In a finger exerciser, a thumb nut climbs this upright part to tighten a key's spring. Heights are from the floor on which the nut rests at its lowest. Below the floor is a blind hole in ABS, 6.2 mm deep, 4.0 mm across at the bottom and 4.1 mm at the top. The nut goes on first, from the lower end. It has a 4.6 mm bore and a right-hand square thread, 5.6 mm across its grooves, with a 1.5 mm lead. It rises 6 mm and must then stop, with the top of its threaded bore at 9 mm. The spring stands on the nut round this part, 6.5 mm inside with 1 mm wire, and needs guiding against buckling. Nothing else comes lower than 26 mm inside the spring. The spring pushes down with up to 38 N; a nut forced onto the floor pulls up with 150 N and tries to turn the part. 500,000 a year.

Free-cutting brass turns fast and runs well against a nut, so the post is turned from bar in one set-up.

The foot is turned to 4.1 mm and knurled to 4.5 mm at most. That passes the nut's 4.6 mm bore, yet bites into the 4.0 mm hole and resists both pull and twist. Its hold in ABS needs a pull test.

The thread is 5.5 mm across with a 4.5 mm root. A 1.2 mm relief gives the threading tool room to run out below a shoulder at 9 mm, and the nut's bore stops against that shoulder. Above it the post carries on at 5.5 mm to a height of 17.8 mm, 0.5 mm clear of the spring all round. The grooves of the thread and the three rings above it are 0.7 mm wide, so the 1 mm wire cannot drop into them. The relief is wider than the wire and lies bare while the nut is low, so a coil can dip into it. To catch there, it would have to sink by half its wire, 0.5 mm, past the coils above and below, which the full 5.5 mm holds out. That takes over 40 N sideways, more than the spring's whole push of 38 N, so the round wire slides out again. A 1 mm chamfer at the tip leads the spring on, and a centre in the foot takes the tailstock.

The part in FreeCAD (millimetres):

```python
"""Post. Its plain end guides the spring. Origin: the end of its foot, whose knurl is drawn plain."""

from math import radians, tan

import FreeCAD as App
import Part
from FreeCAD import Vector

NUT_TRAVEL = 6
PALM_H = 8.6
DOT_H = 0.4
FLANGE_T = 2
RECESS_H = 1
SMALL_EDGE = 0.3
THREAD_D = 5.5
ROOT_D = 4.5
LEAD = 1.5
POST_GROOVE = 0.7
RINGS = 3
POST_L, TIP_CHAMFER, RELIEF_L = 24, 1, 1.2
FOOT_D, FOOT_L = 4.1, 6.2  # as turned; its knurl, DIN 82 RGE 0.5, rises to 4.5 at most and passes through the nut
CENTRE_D, CENTRE_ANGLE = 1.4, 60  # for the tailstock
NUT_T = 4.2
SEAT_H = 1.2
BASE_Z = DOT_H + PALM_H
NUT_Z = BASE_Z + FLANGE_T - RECESS_H
POST_Z = NUT_Z - FOOT_L
SEAT_Z = NUT_Z + NUT_T - SEAT_H
SHOULDER_Z = SEAT_Z + NUT_TRAVEL - POST_Z  # from the post's foot
GROOVE_Z = FOOT_L - LEAD / 2  # where the post's groove crosses +x
RINGS_Z = [SHOULDER_Z + (i + 1) * LEAD - POST_GROOVE for i in range(RINGS)]
CENTRE_H = CENTRE_D / 2 / tan(radians(CENTRE_ANGLE / 2))


def thread_turn(inner_d, outer_d, width):
    """One turn of a square groove, which starts on +x at z = 0."""
    middle = (inner_d + outer_d) / 4
    path = Part.Wire(Part.makeHelix(LEAD, LEAD, middle))
    section = Part.makePolygon([
        Vector(inner_d / 2, 0, -width / 2),
        Vector(outer_d / 2, 0, -width / 2),
        Vector(outer_d / 2, 0, width / 2),
        Vector(inner_d / 2, 0, width / 2),
        Vector(inner_d / 2, 0, -width / 2),
    ])
    return path.makePipeShell([section], True, True)


# half section, as (radius, z)
profile = [
    (0, CENTRE_H),
    (CENTRE_D / 2, 0),
    (FOOT_D / 2 - SMALL_EDGE, 0),
    (FOOT_D / 2, SMALL_EDGE),
    (FOOT_D / 2, FOOT_L),
    (THREAD_D / 2, FOOT_L + (THREAD_D - FOOT_D) / 2),
    (THREAD_D / 2, SHOULDER_Z - RELIEF_L),
    (FOOT_D / 2, SHOULDER_Z - RELIEF_L),
    (FOOT_D / 2, SHOULDER_Z),
    (THREAD_D / 2, SHOULDER_Z),
]
for z in RINGS_Z:
    profile += [
        (THREAD_D / 2, z),
        (ROOT_D / 2, z),
        (ROOT_D / 2, z + POST_GROOVE),
        (THREAD_D / 2, z + POST_GROOVE),
    ]
profile += [
    (THREAD_D / 2, POST_L - TIP_CHAMFER),
    (THREAD_D / 2 - TIP_CHAMFER, POST_L),
    (0, POST_L),
]
points = [Vector(r, 0, z) for r, z in profile]
face = Part.Face(Part.makePolygon(points + points[:1]))
post = face.revolve(Vector(0, 0, 0), Vector(0, 0, 1), 360)

turn = thread_turn(ROOT_D, THREAD_D + 1, POST_GROOVE)
for i in range(int((SHOULDER_Z - GROOVE_Z) / LEAD)):
    post = post.cut(turn.translated(Vector(0, 0, GROOVE_Z + i * LEAD)))

result = post.removeSplitter()
Part.show(result)
```
